Two identical levers face each other across the centreline of a pipe press jaw and squeeze a fitting between their noses. Datum: the centreline, level with the pivots; x towards the nose, y outward, jaw shut.

- Pivot pin 17.95 mm at (0, 30), between plates 20.4 mm apart. At full load, stretch and play put the two levers' bores 0.3 mm further apart, yet the levers must meet on both sides of the fitting.
- Two touching rollers, 22 mm in diameter and 18 mm wide, wedge the tails apart with 32 kN in all. Their centres can reach x = -59.
- Machine bolt, 14 mm, at (-39, 0), to be cleared up to 20 degrees of opening.
- Fitting axis (39.5, 0): socket 31 mm, bead 37 mm, pressed to 35.8 mm; the socket must not turn.
- A loose 9.9 mm pin on the centreline, at x = -3.7, keeps the levers in step.
- Closing spring at x = -20.5: 8 mm outside, 34 mm long.
- 10,000 levers a year.

An 18 degree ramp turns the thrust into 51.8 kN at each roller and about 73 kN at the die. The roller contact reaches 3,100 MPa, while the body bends at every press and needs toughness. The lever is therefore drop forged in 42CrMo4 and tempered to 40 HRC, with only its inner edge induction hardened to 56 HRC, 2 mm deep.

Forging gives the 5 degree draft, the rounded edges and the shallow pockets. Lands faced to 20 mm run between the plates.

The rear end face stands 0.1 mm proud of the nose face, which over two levers fills the 0.2 mm that would otherwise stay open there. Bore and end faces are ground in one holding.

The die has a 35.8 mm groove, flared to 37.5 mm at the end faces to take in the bead, between hexagonal bands that stop the socket turning. A 17.5 mm radius relief clears the bolt by about 0.9 mm at full opening. The pin's seat is a 10 mm half-round, and the spring hole is 10 mm with a ball end.

CAD program (FreeCAD, mm):

```python
"""Lever."""

import FreeCAD as App
import Part
from FreeCAD import Vector
from math import acos, atan, atan2, cos, degrees, radians, sin, sqrt, tan

PIVOT_Y = 30
PIVOT_D = 18
FLANK_T = 18.5
LEVER_T = 20  # over the faced lands
DRAFT = 5
EDGE_R = 3
EDGE_STOCK = 2.5  # at the parting line
LAND_STOCK = 1
BLANK_CORNER_R = 4
TAIL_X = -87.5
BACK_ANGLE = 3.5
SHOULDER, SHOULDER_R = Vector(15, 54.2, 0), 20
CHEEK, CHEEK_R = Vector(63, 27.5, 0), 14
NOSE_X = 64
RELIEF_AT, RELIEF_R = Vector(-44.5, 6, 0), 17.5  # clears the machine's bolt when the jaw is open
POCKET_X, POCKET_Y, POCKET_ANGLE = (-65, -21.5), 42, 2
POCKET_RIB, POCKET_R = 7, 5
POCKET_DEPTH, POCKET_DRAFT, POCKET_BLEND = 2.5, 35, 2.5
NOTCHES = [(-74.5, 42, 11.5), (-2, 48.5, 15)]  # clamping notches: middle x, inner y, length
NOTCH_R, NOTCH_DEPTH, NOTCH_DRAFT, NOTCH_BLEND = 2.5, 2.5, 15, 1.5
PADS = [(-78.5, 35), (27, 32.5), (-18.5, 15)]  # the third lies under the plate
PAD_D, PAD_TOP_D, PAD_H = 10.5, 8.5, 0.7
LAND_D, LAND_TOP_D = 35, 29  # round the pivot
BOSS_D, BOSS_EDGE_R = 47, 1.5  # round the die
PIPE_D, FITTING_WALL, O_RING_CORD, O_RING_SQUEEZE = 28, 1.5, 3, 0.2
RAMP_Y, RAMP_ANGLE, TAIL_R = 30, 18, 10
SLOPE_START, SLOPE_ANGLE = Vector(-10, 2.2, 0), 25  # inner edge behind the centre pin
HEEL_X, HEEL_RELIEF = 17, 0.4  # behind the end faces the levers roll clear of each other
HEEL_PROUD = 0.1  # of the rear end face: full press draws the pivots apart, and then both joints shut
AJAR = round(degrees(atan(HEEL_PROUD / HEEL_X)), 2)  # unloaded, the levers rest on their heels with the nose ajar
SEAT_D, SEAT_ANGLE = 10, 7  # concentric at this opening, so the pin is snug while the die presses
SEAT_AT = Vector(-PIVOT_Y * sin(radians(SEAT_ANGLE)), PIVOT_Y * (1 - cos(radians(SEAT_ANGLE))), 0)
DIE_X, DIE_AF, DIE_CORNER_R = 39.5, 29.5, 9  # V profile: a hexagon band on each side of the bead
DIE_LIP_R, DIE_CHAMFER = 1, 0.4
COLLAR_D, COLLAR_W = PIPE_D + 2 * FITTING_WALL, 9  # shoulders that hold the socket down on the pipe
BEAD_D = COLLAR_D + 2 * O_RING_CORD * (1 - O_RING_SQUEEZE)  # the bead as pressed
GROOVE_R, GROOVE_BLEND = 4, 1
FLARE_W, FLARE_ANGLE = 37.5, 30  # at the end faces the groove widens to take in the unpressed bead
SPRING_X = -20.5
SPRING_D = 8
SPRING_FITTED = 34
SPRING_HOLE_D, SPRING_HOLE_TILT = 10, 6
FORGING_T = LEVER_T + 2 * LAND_STOCK
ORIGIN, X_AXIS, Y_AXIS, Z_AXIS = Vector(0, 0, 0), Vector(1, 0, 0), Vector(0, 1, 0), Vector(0, 0, 1)
POSE = App.Placement(ORIGIN, App.Rotation(Z_AXIS, AJAR), Vector(0, PIVOT_Y, 0))
FLARE_X = FLARE_W / 2 - GROOVE_R / cos(radians(FLARE_ANGLE))
SPRING_FLOOR = POSE.inverse().multVec(
    Vector(SPRING_X, (SPRING_FITTED - sqrt(SPRING_HOLE_D ** 2 - SPRING_D ** 2)) / 2, 0))
SPRING_AXIS = Vector(-sin(radians(SPRING_HOLE_TILT)), -cos(radians(SPRING_HOLE_TILT)), 0)


def on_line(start, angle, x):
    """The point at x on the line that rises from start at this angle."""
    return Vector(x, start.y + (x - start.x) * tan(radians(angle)), 0)


def ramp(x):
    return on_line(Vector(TAIL_X, RAMP_Y, 0), -RAMP_ANGLE, x)


def slope(x):
    return on_line(SLOPE_START, -SLOPE_ANGLE, x)


def rounded(points, radii):
    """Discs (centre, radius) that fill the corners of the counterclockwise polygon through these points."""
    discs = []
    for before, at, after, r in zip(points[-1:] + points[:-1], points, points[1:] + points[:1], radii):
        a, b = (at - before).normalize(), (after - at).normalize()
        inward = Vector(-a.y - b.y, a.x + b.x, 0)
        discs.append((at + inward * (r / (1 + a.dot(b))), r))
    return discs


def relieved(before, entry, leave, after, relief_r, corner_r):
    """Discs that lead from one side round the relief to the next side; the relief's radius is negative."""
    corners = []
    for start, end, way in ((before, entry, -1), (leave, after, 1)):
        along = (end - start).normalize()
        track = start + Vector(-along.y, along.x, 0) * corner_r
        foot = track + along * (RELIEF_AT - track).dot(along)
        reach = sqrt((relief_r + corner_r) ** 2 - (RELIEF_AT - foot).Length ** 2)
        corners.append((foot + along * (way * reach), corner_r))
    return [corners[0], (RELIEF_AT, -relief_r), corners[1]]


def outline(discs, inset=0, z=0):
    """The wire of arcs and tangents round these discs, moved inwards by inset."""
    normals = []
    for (at, r), (next_at, next_r) in zip(discs, discs[1:] + discs[:1]):
        step = next_at - at
        angle = atan2(step.y, step.x) - acos(round((r - next_r) / step.Length, 12))
        normals.append(Vector(cos(angle), sin(angle), 0))
    arcs = []
    for (at, r), first, last in zip(discs, normals[-1:] + normals[:-1], normals):
        middle = (first + last).normalize()
        arcs.append([at + normal * (r - inset) + Vector(0, 0, z) for normal in (first, middle, last)])
    edges = []
    for arc, following in zip(arcs, arcs[1:] + arcs[:1]):
        if (arc[2] - arc[0]).Length > 1e-6:
            edges.append(Part.Arc(*arc).toShape())
        if (following[0] - arc[2]).Length > 1e-6:
            edges.append(Part.LineSegment(arc[2], following[0]).toShape())
    return Part.Wire(edges)


def tapered(discs, height, angle):
    """A solid on the outline round these discs, with sides that lean inwards."""
    inset = height * tan(radians(angle))
    return Part.makeLoft([outline(discs), outline(discs, inset, height)], True, True)


def top_face(shape):
    return max(shape.Faces, key=lambda face: face.CenterOfMass.z)


def recess(discs, depth, angle, blend):
    """A hollow with sloping walls that the forging die sinks into the flank."""
    hollow = tapered(discs, depth, angle)
    hollow = hollow.makeFillet(blend, top_face(hollow).Edges)
    return hollow.mirror(Vector(0, 0, FLANK_T / 4), Z_AXIS)


def make_forging():
    """The lever as it leaves the dies, with stock on its lands and inner edge."""
    stock, tail_x = Vector(0, -EDGE_STOCK, 0), TAIL_X - EDGE_STOCK
    tail = [on_line(SHOULDER, BACK_ANGLE, tail_x), ramp(tail_x) + stock]
    inner = [ramp(RELIEF_AT.x) + stock, slope(RELIEF_AT.x) + stock,
             Vector(SEAT_AT.x, -EDGE_STOCK, 0), Vector(NOSE_X, -EDGE_STOCK, 0)]
    points = [*tail, *inner, CHEEK, SHOULDER]
    blank = rounded(points, [BLANK_CORNER_R] * 6 + [CHEEK_R, SHOULDER_R])
    blank[2:4] = relieved(*points[1:5], RELIEF_R, BLANK_CORNER_R)
    forging = tapered(blank, FLANK_T / 2, DRAFT)
    forging = forging.makeFillet(EDGE_R, top_face(forging).Edges)

    rim = [on_line(Vector(POCKET_X[0], POCKET_Y, 0), POCKET_ANGLE, x) for x in reversed(POCKET_X)]
    points = [*rim, *[Vector(x, RELIEF_AT.y, 0) for x in POCKET_X]]
    pocket = rounded(points, [POCKET_R] * 4)
    pocket[2:4] = relieved(*points[1:], points[0], RELIEF_R + POCKET_RIB, POCKET_R)
    forging = forging.cut(recess(pocket, POCKET_DEPTH, POCKET_DRAFT, POCKET_BLEND))
    flank = top_face(forging)
    pocket_edges = [edge for wire in flank.Wires if not wire.isSame(flank.OuterWire) for edge in wire.Edges]
    forging = forging.makeFillet(POCKET_BLEND, pocket_edges)

    for x, y, length in NOTCHES:
        left, right = x - length / 2, x + length / 2
        square = [Vector(left, y, 0), Vector(right, y, 0), Vector(right, y + length, 0), Vector(left, y + length, 0)]
        notch = rounded(square, [NOTCH_R] * 4)
        forging = forging.cut(recess(notch, NOTCH_DEPTH, NOTCH_DRAFT, NOTCH_BLEND))
    pads = [Part.makeCone(PAD_D / 2, PAD_TOP_D / 2, PAD_H, Vector(x, y, FLANK_T / 2)) for x, y in PADS]
    pivot_land = Part.makeCone(LAND_D / 2, LAND_TOP_D / 2, (FORGING_T - FLANK_T) / 2,
                               Vector(0, PIVOT_Y, FLANK_T / 2))

    boss_h, die_at = FORGING_T / 2, Vector(DIE_X, 0, 0)
    boss = Part.makeCone(BOSS_D / 2, BOSS_D / 2 - boss_h * tan(radians(DRAFT)), boss_h, die_at)
    boss = boss.rotated(die_at, Z_AXIS, -90)  # turns the seam away from the end faces
    boss = boss.makeFillet(BOSS_EDGE_R, top_face(boss).Edges)

    half = forging.multiFuse([*pads, pivot_land, boss])
    return half.fuse(half.mirror(ORIGIN, Z_AXIS)).removeSplitter()


def inner_edge():
    """All that stays when tail, ramp, slope, seat, heel and die are cut."""
    far_x, far_y = NOSE_X + EDGE_STOCK, SHOULDER.y + EDGE_STOCK
    points = [
        Vector(TAIL_X, far_y, 0), ramp(TAIL_X), ramp(RELIEF_AT.x),
        slope(RELIEF_AT.x + RELIEF_R / 2), slope(SEAT_AT.x), Vector(SEAT_AT.x, HEEL_RELIEF, 0),
        Vector(HEEL_X, -HEEL_PROUD, 0), Vector(DIE_X, -HEEL_PROUD, 0),
        Vector(DIE_X, 0, 0), Vector(far_x, 0, 0), Vector(far_x, far_y, 0),
    ]
    radii = [0, TAIL_R] + [0] * (len(points) - 2)
    bottom, up = -LEVER_T / 2, Vector(0, 0, LEVER_T)
    seat = Part.makeCylinder(SEAT_D / 2, LEVER_T, SEAT_AT + Vector(0, 0, bottom))
    die = Part.Face(die_outline(0, bottom)).extrude(up)
    body = Part.Face(outline(rounded(points, radii), z=bottom)).extrude(up).cut(seat).cut(die)
    lips = [
        min(body.Edges, key=lambda edge: edge.CenterOfMass.distanceToPoint(Vector(x, 0, 0)))
        for x in (DIE_X - DIE_AF / 2, DIE_X + DIE_AF / 2)
    ]
    return body.makeFillet(DIE_LIP_R, lips)


def die_outline(grow, z):
    """Half of the die's hexagon, grown by this much; its sides run on past the end faces."""
    depth = DIE_AF / 2 + grow
    top = depth * tan(radians(30))
    bottom = (2 * depth + EDGE_STOCK) * tan(radians(30))
    points = [
        Vector(DIE_X - bottom, -EDGE_STOCK, 0), Vector(DIE_X + bottom, -EDGE_STOCK, 0),
        Vector(DIE_X + top, depth, 0), Vector(DIE_X - top, depth, 0),
    ]
    return outline(rounded(points, [0, 0, DIE_CORNER_R + grow, DIE_CORNER_R + grow]), z=z)


def groove_section():
    """The bead groove between its two collars: x from the pipe's axis, y along it."""
    collar_x, collar_y = COLLAR_D / 2 - GROOVE_R, COLLAR_W / 2 + GROOVE_R
    bead_x = BEAD_D / 2 - GROOVE_R
    # the blend's centre
    blend_x = COLLAR_D / 2 + GROOVE_BLEND
    blend_y = sqrt((GROOVE_R + GROOVE_BLEND) ** 2 - (blend_x - bead_x) ** 2)
    return Part.Face(outline([
        (Vector(0, -collar_y, 0), 0),
        (Vector(collar_x, -COLLAR_W / 2, 0), GROOVE_R),
        (Vector(blend_x, -blend_y, 0), -GROOVE_BLEND),
        (Vector(bead_x, 0, 0), GROOVE_R),
        (Vector(blend_x, blend_y, 0), -GROOVE_BLEND),
        (Vector(collar_x, COLLAR_W / 2, 0), GROOVE_R),
        (Vector(0, collar_y, 0), 0),
    ]))


bevel = Part.makeLoft([
    die_outline(DIE_CHAMFER, -LEVER_T / 2),
    die_outline(-DIE_CHAMFER, -LEVER_T / 2 + 2 * DIE_CHAMFER),
], True, True)
groove = (
    groove_section()
    .revolve(ORIGIN, Y_AXIS, 360)
    .rotated(ORIGIN, X_AXIS, 90)
    .rotated(ORIGIN, Z_AXIS, -90)
    .translated(Vector(DIE_X, 0, 0))
)
lever = (
    make_forging()
    .common(inner_edge())
    .cut(bevel)
    .cut(bevel.mirror(ORIGIN, Z_AXIS))
    .cut(groove)
)
for side in (1, -1):
    flare_x = DIE_X + side * FLARE_X
    flare = Part.makeCylinder(GROOVE_R, 4 * GROOVE_R, Vector(flare_x, 2 * GROOVE_R, 0), Vector(0, -1, 0))
    lever = lever.cut(flare.rotated(Vector(flare_x, 0, 0), Z_AXIS, side * FLARE_ANGLE))

result = (
    lever
    .cut(Part.makeCylinder(PIVOT_D / 2, LEVER_T, Vector(0, PIVOT_Y, -LEVER_T / 2)))
    .cut(Part.makeCylinder(SPRING_HOLE_D / 2, SPRING_FITTED / 2, SPRING_FLOOR, SPRING_AXIS))
    .cut(Part.makeSphere(SPRING_HOLE_D / 2, SPRING_FLOOR, SPRING_AXIS, -90, 0, 360))
    .removeSplitter()
)
Part.show(result)
```
